Rotor vibration must not reach the camera of our survey drone, so the whole gimbal hangs on rubber. You are designing the piece between the rubber and the gimbal's first motor, which turns about an upright axis. That axis is the datum.

Above are four rubber mounts, 15 mm across, at x, y = ±38 mm, with M3 threads 5.5 mm deep. Below is the motor, 60 mm across, with four M3 threads 7 mm deep on a 44 mm circle, on the same diagonals. All screws are M3 × 8.

A slip ring drops in from above: a 12.5 mm body that continues down into the motor, under an 18 mm collar. The motor's own 2 mm lead comes down past the edge of your part.

Gimbal and camera weigh about 24 N, and 72 N in a 3 g landing. Stay within a 120 mm square. One per aircraft, 100 a year.

This is a flat part with holes, in small numbers, so it is routed from sheet. Phenolic laminate is light and stiff enough here.

The thickness is 4 mm. An M3 × 8 screw then has 4 mm left for the thread, which is safe in the rubber mounts' 5.5 mm and in the motor's 7 mm.

The load runs along the diagonals, from the motor's screws at radius 22 to the rubber at radius 54. In a hard landing each corner carries 18 N over 32 mm, or 0.58 N·m. Spread over a 35 mm strip that is about 6 MPa.

So the material goes to the diagonals: four ears, 96 mm across overall, cover the ends of the rubber mounts. Between them the sides draw in to 64 mm, just outside the motor, and the motor's lead passes down there. The 12.6 mm centre hole fits the slip ring's body, and its collar rests on the top face.

CAD program (build123d, mm):

```python
"""Floating plate."""

import math
from build123d import *

CLEAR = {2.5: 2.9, 3: 3.4}
Z = Vector(0, 0, 1)
BASED = (Align.CENTER, Align.CENTER, Align.MIN)
sin = lambda degrees: math.sin(math.radians(degrees))
cos = lambda degrees: math.cos(math.radians(degrees))
polar = lambda r, angle: (r * cos(angle), r * sin(angle))
turn = lambda p, angle: (p[0] * cos(angle) - p[1] * sin(angle), p[0] * sin(angle) + p[1] * cos(angle), *p[2:])
square = lambda r: [polar(r, 45 + 90 * k) for k in range(4)]
at_z = lambda spots, z: [(x, y, z) for x, y in spots]
DAMPERS = [(x, y) for x in (-38, 38) for y in (-38, 38)]
FLOAT_T = 4
GIMBAL_D = 60
GIMBAL_BORE = 12.6
GIMBAL_HOLES = square(22)


def outline(points, radius=0):
    """A polygon with rounded corners; a third number is that corner's own radius."""
    area = sum(a[0] * b[1] - a[1] * b[0] for a, b in zip(points, points[1:] + points[:1]))
    with BuildSketch() as sketch:
        Polygon(*[p[:2] for p in (points if area > 0 else points[::-1])], align=None)
        for p in points:
            if r := p[2] if len(p) > 2 else radius:
                fillet(sketch.vertices().sort_by_distance((p[0], p[1], 0))[0], r)
    return sketch.sketch


def holes(spots, way, d, depth):
    with Locations(*[Plane(origin=p, z_dir=way).location for p in spots]):
        Cylinder(d / 2, depth, align=BASED, mode=Mode.SUBTRACT)


reach = DAMPERS[-1][0]
with BuildPart() as plate:
    extrude(outline([turn(p, a) for a in range(0, 360, 90) for p in [(GIMBAL_D / 2 - 2, 0, 25), (reach + 12, reach - 1, 7), (reach - 1, reach + 12, 7)]]), FLOAT_T)
    holes([(0, 0, 0)], Z, GIMBAL_BORE, FLOAT_T)
    holes(at_z(DAMPERS + GIMBAL_HOLES, 0), Z, CLEAR[3], FLOAT_T)

result = plate.part
```
